On a tracked toy truck, this cover closes the right gear case and bears the driven wheel's outer end. Datum: wheel axis; x forward, y up, z outward from the truck's centre, mm.
- Case rim at z 47, its outline wrapped round circles at (0, 0) r 27.9, (−43.1, 14.6) r 14.4, (−28.5, 4) r 18.9, (−27.5, −15.3) r 3.9 and (32, 0) r 3.9.
- Screw bosses for 2.6 mm screws at (−22, 24.5), (−27.5, −15.3), (32, 0).
- Output gear: 49.1 across, to z 52.5, with thrust ribs inside r 8.5 to z 53.45. Its 12 mm acetal sleeve turns at 480 rpm.
- Intermediate gear at (−28.5, 4): 11.7 across, hub end at z 52.9 with a gate mark up to 0.5 high outside r 2.2. Its fixed 2.5 mm pin ends at z 57.
- The wheel's rim starts at z 62.
- A landing puts 150 N on the wheel at z 80; the inner bearing is at z 21.5.
- Greased; dust outside. 100,000 a year.

The landing load grows on its way here: 150 × (80 − 21.5) / (56.9 − 21.5) is about 250 N on the sleeve's bearing. Over 12 × 6.3 mm that is 3.3 MPa. Glass-filled nylon carries it, keeps the gear centres stiff and moulds to shape, so no bush is needed.

The bearing is a boss that reaches z 60, 2 mm short of the wheel's rim. A round dome with 2 mm walls clears the output gear's teeth by more than 1 mm and stops its thrust ribs after 0.25 mm. A smaller dome covers the intermediate gear. There a 4.4 mm collar stands 0.55 mm proud and takes the gear's side thrust. It leaves a gap of 0.25 mm and keeps the gate mark from rubbing.

A skirt laps 2 mm over the case rim to slow the dust. Fins stand round the rear end. Everything draws along z, so the mould needs no slides.

The part in build123d (millimetres):

```python
"""Gear cover right."""

from math import acos, atan2, cos, hypot, pi, radians, sin, tan
from build123d import *

SIDES = RIGHT, LEFT = -1, 1
ANY = (-500, 500)  # no limit
WALL = 2
DRAFT = 1
FINE_DRAFT = 0.5  # ribs, bosses and bores
COVE, ROOT = WALL / 2, 0.6  # radii of inside corners: between walls, and at ribs and bosses
CLEARANCE = 2.9
BOSS = 5.6
LEAD_IN = 0.4
MODULE_1, PINION_TEETH, WHEEL_TEETH = 0.6, 10, 50
MODULE_2, SMALL_TEETH, OUTPUT_TEETH = 0.8, 12, 60
STAGE_1, STAGE_2 = MODULE_1 * (PINION_TEETH + WHEEL_TEETH) / 2, MODULE_2 * (SMALL_TEETH + OUTPUT_TEETH) / 2
COMPOUND_WAY, MOTOR_WAY = {RIGHT: 172, LEFT: 60}, {RIGHT: 144, LEFT: 271}  # directions from axle to compound gear, and on to the motor
COMPOUND_AT = {s: (STAGE_2 * cos(radians(way)), STAGE_2 * sin(radians(way))) for s, way in COMPOUND_WAY.items()}
MOTOR_AT = {s: (COMPOUND_AT[s][0] + STAGE_1 * cos(radians(way)), COMPOUND_AT[s][1] + STAGE_1 * sin(radians(way))) for s, way in MOTOR_WAY.items()}
GEAR_PIN, GEAR_PIN_L = 2.5, 24
SLEEVE_D = 12
CASE_RIM = 47
COVER_ROOF = 53.7
COVER_BOSS = 60
GEAR_PIN_Z = 33
THRUST_PLAY = 0.25
GATE_ROOM = 0.8  # over a gear's pin gate, whose vestige stands up to 0.5
COMPOUND_END, THRUST_COLLAR = COVER_ROOF - GATE_ROOM, 4.4
CASE_R, MOTOR_BARREL, COMPOUND_ROOM, EAR_R = 28.5, 15, {RIGHT: 19.5, LEFT: 18.8}, 4.5
COVER_SCREWS = {side: [top, (-27.5, -15.3), (32, 0)] for side, top in ((RIGHT, (-22, 24.5)), (LEFT, (-4, 30.5)))}
FIN_ANGLES = range(75, 226, 25)


def polygon(*corners):
    """Through corners (x, y) or (x, y, radius)."""
    points = [Vector(c[0], c[1]) for c in corners]
    hand = 1 if sum(a.cross(b).Z for a, b in zip(points, points[1:] + points[:1])) > 0 else -1

    def wire(grow=0):
        turns = []
        for k, corner in enumerate(corners):
            come, go = (points[k] - points[k - 1]).normalized(), (points[(k + 1) % len(points)] - points[k]).normalized()
            tip = points[k] + (come + go).cross(Vector(0, 0, hand)) * (grow / (1 + come.dot(go)))
            bend = atan2(come.cross(go).Z, come.dot(go))
            radius = max(corner[2] + (grow if bend * hand > 0 else -grow), 0.3) if corner[2:] and corner[2] else 0
            leg = radius * tan(abs(bend) / 2)
            turns.append((tip - come * leg, tip + (go - come).normalized() * (hypot(leg, radius) - radius), tip + go * leg, radius))
        edges = []
        for (start, middle, end, radius), after in zip(turns, turns[1:] + turns[:1]):
            edges += [Edge.make_three_point_arc(start, middle, end)] if radius else []
            edges.append(Edge.make_line(end, after[0]))
        return Wire(edges)
    return wire


def rect(x0, x1, y0, y1, radius=0):
    return polygon((x0, y0, radius), (x1, y0, radius), (x1, y1, radius), (x0, y1, radius))


def hull(*circles):
    """A band round circles (x, y, radius), taken anticlockwise."""
    def wire(grow=0):
        pairs = list(zip(circles, circles[1:] + circles[:1]))
        ways = [atan2(b[1] - a[1], b[0] - a[0]) - acos((a[2] - b[2]) / hypot(b[0] - a[0], b[1] - a[1])) for a, b in pairs]
        on = lambda c, way: Vector(c[0] + (c[2] + grow) * cos(way), c[1] + (c[2] + grow) * sin(way))
        edges = []
        for k, (a, b) in enumerate(pairs):
            middle = ways[k - 1] + (ways[k] - ways[k - 1]) % (2 * pi) / 2
            edges += [Edge.make_three_point_arc(on(a, ways[k - 1]), on(a, middle), on(a, ways[k])), Edge.make_line(on(a, ways[k]), on(b, ways[k]))]
        return Wire(edges)
    return wire


def pad(shape, z0, z1, draft=DRAFT, grow=0, on=Plane.XY, mode=Mode.ADD):
    """The outline at z0, extruded to z1 and narrowing on the way."""
    first = Face(on.offset(z0) * shape(grow))
    if not draft:
        return extrude(first, abs(z1 - z0), dir=on.z_dir * (z1 - z0), mode=mode)
    return loft([first, Face(on.offset(z1) * shape(grow - abs(z1 - z0) * tan(radians(draft))))], ruled=True, mode=mode)


def pocket(shape, z0, z1, draft=DRAFT, grow=0, on=Plane.XY):
    return pad(shape, z0, z1, draft, grow, on, Mode.SUBTRACT)


def spun(profile, on=Plane.XY, mode=Mode.ADD):
    """A profile of (r, z) or (r, z, radius), revolved about z."""
    return revolve(Face(on.location * (Plane.XZ * polygon(*profile)())), Axis(on.origin, on.z_dir), mode=mode)


def bosses(spots, d, z0, z1, draft=FINE_DRAFT, on=Plane.XY, mode=Mode.ADD):
    """Round posts, d across at z0 and narrowing toward z1."""
    high, way = abs(z1 - z0), on.z_dir * (z1 - z0)
    feet = [Plane(on.from_local_coords((x, y, z0)), on.x_dir, way) for x, y in spots]
    add([Solid.make_cone(d / 2, d / 2 - high * tan(radians(draft)), high, foot) if draft else Solid.make_cylinder(d / 2, high, foot) for foot in feet], mode=mode)


def holes(spots, d, z0, z1, draft=0, on=Plane.XY, lead=0):
    """Holes from their mouth at z0 to z1, with a lead-in chamfer if asked."""
    bosses(spots, d, z0, z1, draft, on, Mode.SUBTRACT)
    if lead:
        bosses(spots, d + 2 * lead, z0, z0 + (lead + 0.2) * (1 if z1 > z0 else -1), 45, on, Mode.SUBTRACT)


def round_inside(part, radius, x=ANY, y=ANY, z=ANY):
    """Fillets the sharp inside corners that lie within these limits; those of y hold on both sides."""
    within = lambda p: all(min(span) - 0.01 < v < max(span) + 0.01 for v, span in zip((p.X, abs(p.Y), p.Z), (x, y, z)))
    sides = {}
    for face in part.faces():
        for edge in face.edges():
            if all(within(vertex) for vertex in edge.vertices()) and edge.length > 0.01 and within(edge @ 0.5):
                sides.setdefault(edge, []).append(face.normal_at(edge @ 0.5))
    fillet([edge for edge, normals in sides.items() if normals[0].cross(normals[-1]).dot(edge % 0.5) < -0.5], radius)


def rooted_bosses(spots, d, z0, z1, draft=FINE_DRAFT, radius=ROOT, on=Plane.XY):
    """Round posts that stand on the level z0, with a radius at their root."""
    high, toe = abs(z1 - z0), d / 2 + radius + 0.1
    for x, y in spots:
        spun([(0, -0.2), (toe, -0.2), (toe, 0), (d / 2, 0, radius), (d / 2 - high * tan(radians(draft)), high), (0, high)], Plane(on.from_local_coords((x, y, z0)), on.x_dir, on.z_dir * (z1 - z0)))


def case_outline(side):
    axle, compound = (0, 0, CASE_R), (*COMPOUND_AT[side], COMPOUND_ROOM[side])
    top, rear, front = [(*at, EAR_R) for at in COVER_SCREWS[side]]
    return hull(*([axle, (*MOTOR_AT[side], MOTOR_BARREL), compound] if side == RIGHT else [compound, top, axle]), rear, axle, front)


CASE = {s: case_outline(s) for s in SIDES}
CASE_DRAFT = 0.7
CASE_TAPER = CASE_RIM * tan(radians(CASE_DRAFT))
side = RIGHT

top, roof, compound, collar = CASE_RIM + WALL, COVER_ROOF + WALL, [COMPOUND_AT[side]], COMPOUND_END + THRUST_PLAY
with BuildPart() as cover:
    pad(CASE[side], CASE_RIM - 2, top, grow=1.4 - CASE_TAPER)
    for angle in FIN_ANGLES if side == RIGHT else ():
        pad(rect(MOTOR_BARREL, MOTOR_BARREL + 2.8, -0.9, 0.9), CASE_RIM - 2, top - 0.3, on=Plane(origin=MOTOR_AT[side]).rotated((0, 0, angle)))
    bosses([(0, 0)], 55.6, top, roof, DRAFT)
    bosses(compound, 18, top, roof, DRAFT)
    round_inside(cover, ROOT, z=(top, top))
    rooted_bosses([(0, 0)], SLEEVE_D + 4.2, roof, COVER_BOSS, DRAFT, COVE)
    rooted_bosses(compound, BOSS, roof, GEAR_PIN_Z + GEAR_PIN_L + 1.9, DRAFT)
    pocket(CASE[side], CASE_RIM - 2, CASE_RIM, grow=0.2 - CASE_TAPER)  # laps over the case
    holes([(0, 0)], 51.8, CASE_RIM, COVER_ROOF, DRAFT)
    holes(compound, 14.2, CASE_RIM, COVER_ROOF, DRAFT)
    round_inside(cover, COVE, z=(COVER_ROOF, COVER_ROOF))
    bosses(compound, THRUST_COLLAR, COVER_ROOF, collar)  # takes the compound gear's thrust, inside its gate
    holes([(0, 0)], SLEEVE_D + 0.2, COVER_ROOF, COVER_BOSS, FINE_DRAFT, lead=LEAD_IN)
    holes(compound, GEAR_PIN + 0.1, collar, GEAR_PIN_Z + GEAR_PIN_L + 0.4, lead=0.3)
    holes(COVER_SCREWS[side], CLEARANCE, CASE_RIM, top)

result = cover.part
```
